A gripper's magnetic piston runs forward against a fixed steel pole. The closer steel comes to steel, the harder it is for air at 2 bar to pull them apart. A soft stop has to keep them 1.5 mm apart. Heights are from the floor of its pocket in the piston.
- Pocket: 10 mm diameter, 2.5 mm deep, with an undercut 10.8 mm wide over the lowest 1 mm. It has no other opening. Its mouth lies at the bottom of a round recess, 17 mm wide and 8.5 mm deep.
- Pole: flat end wider than the pocket, arriving at height 4.
- Load: up to 593 N if this stop takes the air and magnet force alone. The magnet's share is 110 N.
- Surrounding air swings between 0 and 6 bar at each stroke.
- -10 to 60 °C, light grease.
- It must stay in by itself, and go in by hand.
- 2,000 a year.

The stop is a plug of TPU, 10 mm across and 4 mm high. Unloaded, it stands 1.5 mm out of its pocket, which is the distance the steel must keep.

A bead 10.8 mm wide and 1 mm high snaps into the undercut. Its lower edge has a 0.5 mm chamfer, so that it can be pushed through the 10 mm mouth by hand, with a flat-ended rod. The recess is too narrow for a thumb. No adhesive is needed.

The pocket is blind and the pressure around it swings. Air trapped under the plug could push it out, so a 2 mm hole runs right through and vents it.

The top edge has a 0.3 mm radius. Inside it, 66 mm² meet the pole, and 593 N gives 9 MPa. That is high for a soft stop, so its lasting set needs a test.

The plug also gives under load. The pocket's wall holds the lower part, but with a modulus of about 50 MPa the free 1.5 mm loses some 0.3 mm at 9 MPa. When air has to pull the steel apart, only the magnet's 110 N still presses: 1.7 MPa, and a loss of about 0.05 mm. So the plug as drawn misses the 1.5 mm: it keeps 1.2 mm at full load and 1.45 mm at release, when the gap counts. It must be made 4.1 mm high: 1.6 mm free, less 0.05 mm, keeps 1.55 mm at release. Lasting set comes on top, so the test must also show that 2 bar still parts the steel.

Injection moulding suits the shape. The mould parts at the shoulder of the bead, the widest place, so the undercut of the snap costs no slide.

The model, in build123d:

```python
"""Centre damper."""

from build123d import *

EDGE = 0.3  # edge break and small lead-in
LEAD_IN = 0.5
REAR_BEAD_HEIGHT = 1
CENTRE_DAMPER_D = 10
CENTRE_DAMPER_HEIGHT = 4
CENTRE_DAMPER_VENT = 2  # lets the air out of the pocket
CENTRE_BEAD_D = 10.8
CENTRE_BEAD_HEIGHT = REAR_BEAD_HEIGHT


def disc(outer, inner=0, z=0):
    """Sketch of a disc or ring on the axis, at height z."""
    with BuildSketch(Plane.XY.offset(z), mode=Mode.PRIVATE) as sketch:
        Circle(outer / 2)
        if inner:
            Circle(inner / 2, mode=Mode.SUBTRACT)
    return sketch.sketch


def rims(builder, *places):
    """The round edges at each (diameter, height)."""
    circles = builder.edges().filter_by(GeomType.CIRCLE)
    return [e for e in circles for d, z in places if abs(2 * e.radius - d) < 1e-4 and (e.arc_center - Vector(0, 0, z)).length < 1e-4]


with BuildPart() as damper:
    extrude(disc(CENTRE_DAMPER_D, CENTRE_DAMPER_VENT), CENTRE_DAMPER_HEIGHT)
    extrude(disc(CENTRE_BEAD_D, CENTRE_DAMPER_VENT), CENTRE_BEAD_HEIGHT)
    chamfer(rims(damper, (CENTRE_BEAD_D, 0)), LEAD_IN)
    fillet(rims(damper, (CENTRE_DAMPER_D, CENTRE_DAMPER_HEIGHT)), EDGE)

result = damper.part
```
